An exoskeleton measures the force on each thigh with a bar-shaped load cell that stands upright between thigh plate and cuff. One mount joins the cell's top to the plate; another, turned round, joins its foot to the cuff.

- Datum: the middle of the cell's hole pair, on the mount's centre plane. The cell's face is 10 mm in front.
- Cell: 30 mm wide; two M6 threads, 15 mm apart across it, entered from behind with 30 mm screws that need 10 mm of thread. The cell ends 12 mm beyond the holes, and its gauge cover starts 14 mm the other way.
- Plate or cuff: a flat face 22 mm to the side of the datum, with M5 screws at 18 mm fore and aft and 7 mm up and down. The screws come from the far side.
- Worst load: 530 N fore and aft at the cuff, which puts 71 N m about the vertical on the upper mount's face.
- Eight a year, all alike.

A plain T-shaped block does both jobs, milled from 6061-T6. The stem is 20 mm thick, which leaves the M6 screws their 10 mm in the cell. At 25 mm high it covers the end of the cell and stops 1.5 mm short of the gauge cover, so the mount never touches the part that has to flex.

The flange is 50 mm wide to reach the M5 screws, and the screws thread into it because they come from the other side. The 71 N m pulls each screw of a pair with 71 / 0.036 / 2 = 990 N. That load acts 8 mm outside the stem, so the 6.5 mm flange sees 2 × 990 × 8 / (25 × 6.5² / 6) = 90 MPa. Its thickness also gives the M5 eight turns of thread.

The block is alike front and back, so turning it round makes the lower mount.

The part in CadQuery (millimetres):

```python
"""Cell mount. One joins the cell's top to the thigh link, one its foot to the shell. Drawn about the cell's hole pair."""

import cadquery as cq

LINK_X, LINK_T = 209, 10  # inner face and thickness of the waist and shank links
JOINT_X = LINK_X + LINK_T  # a joint unit's levels count outboard from here
GEAR_SEAT = 32
RING_T = 15
RING_LEVEL = GEAR_SEAT - RING_T
THIGH_X = JOINT_X + RING_LEVEL
CELL_SIZE = (30, 22, 130)
CELL_HOLES = (15, 106)
CELL_X = 214
MOUNT_T = 20
MOUNT_H = 25
MOUNT_W = 50
MOUNT_FLANGE_T = 6.5
MOUNT_TAPS = [(y, z) for y in (-18, 18) for z in (-7, 7)]
MOUNT_REACH = THIGH_X - CELL_X
CLEAR = {3: 3.4, 4: 4.5, 5: 5.5, 6: 6.6, 8: 9}

flange = cq.Workplane(origin=(MOUNT_REACH - MOUNT_FLANGE_T, 0, 0)).box(
    MOUNT_FLANGE_T, MOUNT_W, MOUNT_H, centered=(False, True, True)
)

mount = (
    cq.Workplane(origin=(-CELL_SIZE[0] / 2, 0, 0))
    .box(CELL_SIZE[0] / 2 + MOUNT_REACH, MOUNT_T, MOUNT_H, centered=(False, True, True))
    .union(flange)
    .faces("<Y")
    .workplane(origin=(0, 0, 0))
    .pushPoints([(x * CELL_HOLES[0] / 2, 0) for x in (-1, 1)])
    .hole(CLEAR[6])
    .faces(">X")
    .workplane(origin=(0, 0, 0))
    .pushPoints(MOUNT_TAPS)
    .hole(5, MOUNT_FLANGE_T)
)

result = mount
```
